Design the moving platform of a light belt actuator, which joins four wheels, the belt's two ends and the user's load. Measure from its centre, x along the travel. The wheels hang on M5 screws with 9 mm heads at x = ±20: at y = -20.25 the screws pass directly, and at y = +20.25 they pass, 0.7 mm off centre, through adjusting collars 7.15 mm across and 2.5 mm long, each on an 8 mm hexagon that bears on the platform from below. The belt, 6 mm wide and 1.3 mm thick, arrives from both directions at y = 0; each end is looped round the platform and tied, and pulls with up to 55 N. Loads of up to 2 kg come on brackets with M5 holes at 20 mm pitch. The 20 mm wide beam below lies 2.5 mm under the platform, so no nut fits there. It works indoors, and 500 are made a year.

A flat plate does all of this: 65 mm square, 3 mm thick, 6061-T6, laser cut, then reamed and tapped in a jig and anodised black. The 3 mm covers the 2.5 mm collars with 0.5 mm to spare, so the screw heads clamp on the plate and not on the collars.

The fixed axles get 5.1 mm holes. The collars get 7.2 mm seats, with a third seat between them for a three-wheel layout.

Since no nut fits underneath, ten load holes are tapped M5 right through. Six of them form a 20 mm grid. Screws should enter no more than 5 mm, which leaves 0.5 mm over the beam.

At each end a 9 x 3 mm slot takes the belt, and the 3.5 mm bar between slot and edge holds its loop. The belt bends over the bar's four long edges under load, and sharp edges would wear into it, so they are rounded by 0.3 mm before anodising. The rounding runs on round the slot and the plate's outline. With 55 N at the middle of a 9 mm span the rounded bar sees 124 N mm, or 21 MPa. Two more slots at each end and two long ones beside the centre are spare.

The part in build123d (millimetres):

```python
"""Carriage plate."""

from build123d import *

RAIL_W = 20
GROOVE_MOUTH = 9.2  # a 90 degree vee
PLATE_T = 3
PLATE_CORNER = 3
AXLE_HOLE = 5.1
LEAD_IN = 0.3
TAP_LEAD = 0.1  # a countersink just past the thread
CARRIAGE = 65
HOLE_PITCH = 10
AXLE_PITCH = 40
ECCENTRIC_HOLE = 7.2
ECCENTRIC_BREAK = 0.1  # clears the collar's root, and leaves the hexagon a face to bear on
LONG_SLOT = (25.5, 5.1)  # length, width
END_SLOT = (9, 3)
END_SLOT_X = 27.5
BELT_ROUND = 0.3  # radius of the edges that the belt bends over
WHEEL_D = 23.9
WHEEL_FLAT = 5.9
PRELOAD = 0.05  # the eccentrics press each wheel so far into its vee
WHEEL_Y = RAIL_W / 2 + WHEEL_D / 2 - (GROOVE_MOUTH - WHEEL_FLAT) / 2 - PRELOAD
M5 = 5
FIXED_AXLES = [(i * AXLE_PITCH / 2, -WHEEL_Y) for i in (-1, 1)]
ECCENTRIC_SEATS = [(i * AXLE_PITCH / 2, WHEEL_Y) for i in (-1, 1)]
SPARE_SEAT = (0, WHEEL_Y)  # for a three-wheel carriage
LOAD_HOLES = [(0, 0), (0, -AXLE_PITCH / 2), *[(i * HOLE_PITCH, j * AXLE_PITCH / 2) for i in (-1, 1) for j in (-1, 0, 1)], *[(0, j * HOLE_PITCH) for j in (-1, 1)]]
LONG_SLOTS = [(i * AXLE_PITCH / 2, 0) for i in (-1, 1)]
END_SLOTS = [(i * END_SLOT_X, j * AXLE_PITCH / 2) for i in (-1, 1) for j in (-1, 0, 1)]  # the belt takes the middle ones

with BuildPart() as plate:
    with BuildSketch():
        RectangleRounded(CARRIAGE, CARRIAGE, PLATE_CORNER)
        with Locations(*LONG_SLOTS):
            SlotOverall(*LONG_SLOT, rotation=90, mode=Mode.SUBTRACT)
        with Locations(*END_SLOTS):
            SlotOverall(*END_SLOT, rotation=90, mode=Mode.SUBTRACT)
    extrude(amount=PLATE_T)
    belt_edges = [e for e in plate.edges().filter_by(Axis.Y) if abs(e.center().X) > END_SLOT_X and abs(e.center().Y) < END_SLOT[0] / 2]
    fillet(belt_edges, BELT_ROUND)  # runs on round the belt's slots and the plate's outline
    with Locations(*[(x, y, PLATE_T) for x, y in LOAD_HOLES]):
        CounterSinkHole(M5 / 2, M5 / 2 + TAP_LEAD, counter_sink_angle=90)
    with Locations(*[(x, y, PLATE_T) for x, y in FIXED_AXLES]):
        CounterSinkHole(AXLE_HOLE / 2, AXLE_HOLE / 2 + LEAD_IN, counter_sink_angle=90)
    with Locations(*[Location((x, y, 0), (180, 0, 0)) for x, y in (*ECCENTRIC_SEATS, SPARE_SEAT)]):
        CounterSinkHole(ECCENTRIC_HOLE / 2, ECCENTRIC_HOLE / 2 + ECCENTRIC_BREAK, counter_sink_angle=90)

result = plate.part
```
